A white band runs round a cargo carrier between its side covers and the plate under its deck. This part is the straight stretch along each side, between two corner lights.

Datums in mm: x forward from the drive axle, and the carrier's side plane.
- The lights end at x = -292 and x = 278.
- The aluminium plate above and the covers' brackets below are 15 apart.
- M4 screws pass down from the plate to the brackets at x = -190, -7 and 176, each 21 inside the side plane. They clamp whatever lies between.
- The stretch must also stay on the plate by itself while the covers are off.
- The space is free to 60 inside the side plane.
- Fitted at 20 C, used from 0 to 40 C. The colour must not wear off at knocks.
- Left and right are mirror images; 400 a year.

Solid white acrylic keeps its colour when scratched, and a router cuts it from plate without a tool. The cover screws clamp through the part, so its height matters. Cast plate varies by up to 2.2 mm, so I start from 18 mm and face it to 15.

The visible bar is 14 mm wide, set 1 mm inside the side plane and 569 mm long, with 0.5 mm free at each end. Against the aluminium it grows 569 x 47e-6 x 20 = 0.5 mm, about half of it at each end.

Five round ears, 16 mm wide, reach inward to the screws, which saves a full-width strip. Three have 5.5 mm holes for the cover screws. Two more, 28 mm beyond the outer ones, have 4.5 mm holes for screws that hold the trim to the plate. The ears' roots are rounded 3.5 mm, because acrylic cracks from sharp corners.

It is the same from both faces, so it turns over for the other side.

The part in FreeCAD (millimetres):

```python
"""Side trim, the left one: x is forward from the drive axle, y to the left from the carrier's middle, so the side plane is y = 310; the underside lies on z = 0."""

import FreeCAD as App
import Part
from FreeCAD import Vector
from math import cos, radians

HALF_W = 310
BAND_T = 15
CLEAR = {3: 3.4, 4: 4.5, 5: 5.5, 6: 6.6, 8: 9}  # ISO 273 clearance holes
WIDE = {4: 5.5, 5: 6.6, 6: 7.5}  # holes that take up the scatter of a weldment
BAND_INSET, BAND_W, BAND_GAP = 1, 14, 0.5
FRONT_LIGHT_X = 278
REAR_LIGHT_X = -292
EAR_INSET, EAR_W = 21, 16  # from the body's outline in to the middle of each ear, and the ears' width
SIDE_EAR_X = (-190, -7, 176)
EAR_STEP, EAR_ROOT = 28, 3.5  # from a cover screw's ear to the ear that holds the band to the plate above, and the radius at the ears' roots

EAR_Y = HALF_W - EAR_INSET


def side_ears(*xs):
    return [(x, EAR_Y) for x in xs]


BAND_FIXINGS = side_ears(SIDE_EAR_X[0] - EAR_STEP, SIDE_EAR_X[-1] + EAR_STEP)
BAND_PASSES = side_ears(*SIDE_EAR_X)


def through(shape, d, places):
    """Holes right through the piece."""
    return shape.cut([Part.makeCylinder(d / 2, BAND_T + 2, Vector(x, y, -1)) for x, y in places])


x0 = REAR_LIGHT_X + BAND_GAP
x1 = FRONT_LIGHT_X - BAND_GAP
outer_y = HALF_W - BAND_INSET
inner_y = outer_y - BAND_W

ears = sorted(BAND_FIXINGS + BAND_PASSES)
r = EAR_W / 2
root_y = inner_y - EAR_ROOT
root_mid = EAR_ROOT * cos(radians(45))

# The inner side of the band, ear by ear from the rear to the front
edges = []
last = Vector(x0, inner_y, 0)
for x, y in ears:
    rear_root = Vector(x - r - EAR_ROOT, inner_y, 0)
    rear_top = Vector(x - r, root_y, 0)
    rear_end = Vector(x - r, y, 0)
    front_end = Vector(x + r, y, 0)
    front_top = Vector(x + r, root_y, 0)
    front_root = Vector(x + r + EAR_ROOT, inner_y, 0)
    edges += [
        Part.LineSegment(last, rear_root).toShape(),
        Part.Arc(rear_root, Vector(x - r - EAR_ROOT + root_mid, root_y + root_mid, 0), rear_top).toShape(),
        Part.LineSegment(rear_top, rear_end).toShape(),
        Part.Arc(rear_end, Vector(x, y - r, 0), front_end).toShape(),
        Part.LineSegment(front_end, front_top).toShape(),
        Part.Arc(front_top, Vector(x + r + EAR_ROOT - root_mid, root_y + root_mid, 0), front_root).toShape(),
    ]
    last = front_root

# The front end, the outer side and the rear end
for point in (Vector(x1, inner_y, 0), Vector(x1, outer_y, 0), Vector(x0, outer_y, 0), Vector(x0, inner_y, 0)):
    edges.append(Part.LineSegment(last, point).toShape())
    last = point

outline = Part.Face(Part.Wire(edges))
stretch = outline.extrude(Vector(0, 0, BAND_T))
stretch = through(stretch, CLEAR[4], BAND_FIXINGS)
stretch = through(stretch, WIDE[4], BAND_PASSES)

result = stretch
Part.show(result)
```
